- Anchors one hook of a tension spring that swings a handle upright. The same piece serves both ends.
- The hook is of 3.5 mm wire, and its eye stands 17 mm off the steel face that the ear joins.
- On the handle's tube the pull turns as the handle swings, from 99° to 159° measured from the tube's forward direction.
- At the other end the face is a plate only 26 mm long, and the pull is square to it within a few degrees.
- The greatest pull is about 325 N, with the handle right down.
- The hook must swing freely.
- 500 a year.

The pull on the tube sweeps 60°, so the ear leans to 127°, near the middle of that sweep. The hook then never folds back against the ear.

It is a 13 mm wide strip with a round end, cut off flat at the foot and welded there. The 6 mm eye leaves 3.5 mm of metal round it and room for the 3.5 mm wire. The sloping foot is about 16 mm long, so it also fits the 26 mm plate.

On the plate the pull acts square to the face, 13 mm from the foot's middle. That is 325 N × 13 mm = 4.2 N m, or about 38 N/mm² in bending on a 4 × 13 mm section, low for S235. Laser-cut from 4 mm plate, it needs only tumbling before it is welded on, to take the burrs and sharp edges off the eye that the hook swings in.

The model, in build123d:

```python
"""Spring ear. One for each hook of the tiller's spring. The tiller is the handle: the origin is on its pivot's axis, 9 mm to the right of the tube's middle line,
with x forward along the tube. The foot lies on the tube's face at z = 15, with its middle at x = 55.
It leans so that the hook clears it over the whole swing."""

import math
from build123d import *

Y = Vector(0, 1, 0)
Z = Vector(0, 0, 1)
TILLER_D = 30
RETURN_EAR = (42, 32)
RETURN_ROOT = 55
RETURN_T, RETURN_W, RETURN_EYE = 4, 13, 6
UP = (Align.CENTER, Align.CENTER, Align.MIN)


def at(point, direction=Z, x=None):
    """The place at point whose z axis has that direction."""
    return Plane(origin=Vector(point), x_dir=x, z_dir=Vector(direction)).location


def peg(d, length, points, direction=Z, mode=Mode.ADD):
    with Locations(*[at(p, direction) for p in points]):
        Cylinder(d / 2, length, align=UP, mode=mode)


def holes(d, depth, points, direction=-Z):
    peg(d, depth, points, direction, Mode.SUBTRACT)


def slot(length, width, plane, centre, angle=0):
    with BuildSketch(plane) as sketch:
        with Locations(centre):
            SlotOverall(length, width, rotation=angle)
    return sketch.sketch


eye, root = Vector(*RETURN_EAR), Vector(RETURN_ROOT, TILLER_D / 2)
lean = math.degrees(math.atan2((eye - root).Y, (eye - root).X))
with BuildPart() as ear:
    extrude(slot(2 * (eye - root).length + RETURN_W, RETURN_W, Plane.XZ, root, lean), RETURN_T / 2, both=True)
    split(bisect_by=Plane.XY.offset(root.Y))
    holes(RETURN_EYE, RETURN_T, [(eye.X, -RETURN_T / 2, eye.Y)], Y)

result = ear.part
```
